- Fixed shaft on which a crawler's track roller turns. It must not turn itself.
- Datum: the shaft's middle.
- Frame: two 6 mm steel walls, inner faces at ±79 mm, with slots 18.4 mm wide, open below. The roof's corners have a 3 mm radius. The load presses the shaft against the roof.
- An M12 × 25 flange bolt comes in from outside at each end.
- Two bronze bushes of 25 mm bore run from 28.5 to 53.5 mm on either side.
- Collars with a 22 mm bore are pressed on from the ends and stop at ±53.7 mm. Their outer faces lie at ±78.8 mm.
- Oil is filled through the shaft into the space between the bushes, then shut in by an M8 × 1 taper plug, 8 mm long.
- Load: up to 6 kN at the roller, at worst all on one tread, 47 mm from the middle. Mud outside, oil inside.
- 600 a year.

Bronze needs a hard, smooth partner, so I turn the shaft from C45, harden it by induction and grind it. The journal is 24.95 mm. It steps down at ±53.7 mm to 22.04 mm, which stops each collar and gives 0.04 mm of press.

The ends are milled to 18 mm squares, which can't turn in the slots. Cut from the round, they keep rounded corners that suit the roof's radii. The shaft is 169 mm long, so each end stops 0.5 mm inside the wall's outer face and the bolt's flange meets the wall first.

Both ends are tapped M12. One goes deeper: an M8 × 1 thread for the plug, then a 7 mm drilling, and a 4 mm cross hole 26 mm from the middle, just inside the bush. Oil and plug both pass through the bolt's hole.

With all 6 kN on one tread, the nearer wall takes 4.7 kN and the step sees about 133 MPa.

The part in build123d (millimetres):

```python
"""Roller shaft."""

import math
from build123d import *

UP = (Align.CENTER, Align.CENTER, Align.MIN)
FRAME_W = 170
FRAME_T = 6
INSIDE = FRAME_W / 2 - FRAME_T
ROLLER_FACE = 60
BUSH_ID = 25
BUSH_T = 3.5
JOURNAL_D, SEAT_D, END_PLAY = BUSH_ID - 0.05, 22, 0.2
PRESS = 0.04
CUP_DEPTH = 10
SIDE_PLAY = 0.2
SQUARE = 18
END_SHORT = 0.5
END_THREAD, END_RELIEF, END_SINK, TAP_ROOM = 28, 4, 13, 4
OIL_D, OIL_DEPTH, OIL_CROSS_D, OIL_CROSS = 7, 62, 4, 58.5
PLUG_THREAD = 8
PLUG_PORT = 46
LEAD_IN = 1
ROLLER_END = FRAME_W / 2 - END_SHORT
TAP_DRILL = {6: 5, 8: 6.8, 12: 10.2}


def outline(points, radius=0, plane=Plane.XY):
    """A polygon on a plane; a third number at a corner is the radius there."""
    with BuildSketch(plane) as sketch:
        Polygon(*[p[:2] for p in points], align=None)
        for p in points:
            if corner := (p[2] if len(p) > 2 else radius):
                fillet(sketch.vertices().sort_by_distance((p[0], p[1], 0))[0], corner)
    return sketch.sketch


def section(points):
    """Half the section of a round piece, from (radius, z) points."""
    return outline(points, plane=Plane.XZ)


def both_ends(half):
    """A section that is the same on either side of z = 0."""
    return half + [(p[0], -p[1], *p[2:]) for p in reversed(half)]


def ring(inner, outer, z0, z1):
    return section([(inner / 2, z0), (outer / 2, z0), (outer / 2, z1), (inner / 2, z1)])


def drilled(d, depth, z=0, way=-1):
    """The section of a blind hole with the point of a 140 degree drill."""
    point = d / 2 * math.tan(math.radians(20))
    return section([(0, z), (d / 2, z), (d / 2, z + way * depth), (0, z + way * (depth + point))])


def end_hole(z, way, thread=END_THREAD, relief=END_RELIEF):
    """The section of an M12 hole in the end of a round piece, relieved for the run-out of a screw's thread."""
    tap, sink, hole = TAP_DRILL[12] / 2, (END_SINK - 12) / 2, thread + TAP_ROOM
    mouth = [(END_SINK / 2, relief), (12 / 2, relief)] if relief else [(12 / 2, sink)]
    steps = [(0, 0), (END_SINK / 2, 0), *mouth, (12 / 2, thread), (tap, thread), (tap, hole), (0, hole + tap * math.tan(math.radians(20)))]
    return section([(r, z + way * depth) for r, depth in steps])


def shoulder(face):
    """Where a collar stops on the shaft of a wheel with that face."""
    return face - CUP_DEPTH + BUSH_T + END_PLAY


def collar_back(face):
    """The collar's outer face, which lies to the frame's wall."""
    return face + INSIDE - SIDE_PLAY - ROLLER_FACE


def wheel_shaft_half(face, end):
    seat = (SEAT_D + PRESS) / 2
    return [(0, end), (seat - LEAD_IN / 2, end), (seat, end - LEAD_IN), (seat, shoulder(face)), (JOURNAL_D / 2 - 0.3, shoulder(face)), (JOURNAL_D / 2, shoulder(face) - LEAD_IN)]


def square_root(face):
    """Where a shaft's square end begins, just under the collar's outer face."""
    return collar_back(face) - END_SHORT


face = ROLLER_FACE
end = ROLLER_END

with BuildPart() as shaft:
    revolve(section(both_ends(wheel_shaft_half(face, end))), Axis.Z)
    for way in (-1, 1):
        with BuildSketch(Plane.XY.offset(way * square_root(face))):
            Rectangle(2 * SQUARE, 2 * SQUARE)
            Rectangle(SQUARE, SQUARE, mode=Mode.SUBTRACT)
        extrude(amount=way * end, mode=Mode.SUBTRACT)
        revolve(end_hole(way * end, -way), Axis.Z, mode=Mode.SUBTRACT)
    revolve(drilled(OIL_D, OIL_DEPTH, end), Axis.Z, mode=Mode.SUBTRACT)
    revolve(ring(0, PLUG_THREAD, end - PLUG_PORT, end), Axis.Z, mode=Mode.SUBTRACT)  # M8 x 1
    with Locations(Plane.XZ * Pos(0, end - OIL_CROSS)):
        Cylinder(OIL_CROSS_D / 2, JOURNAL_D, align=UP, mode=Mode.SUBTRACT)

result = shaft.part
```
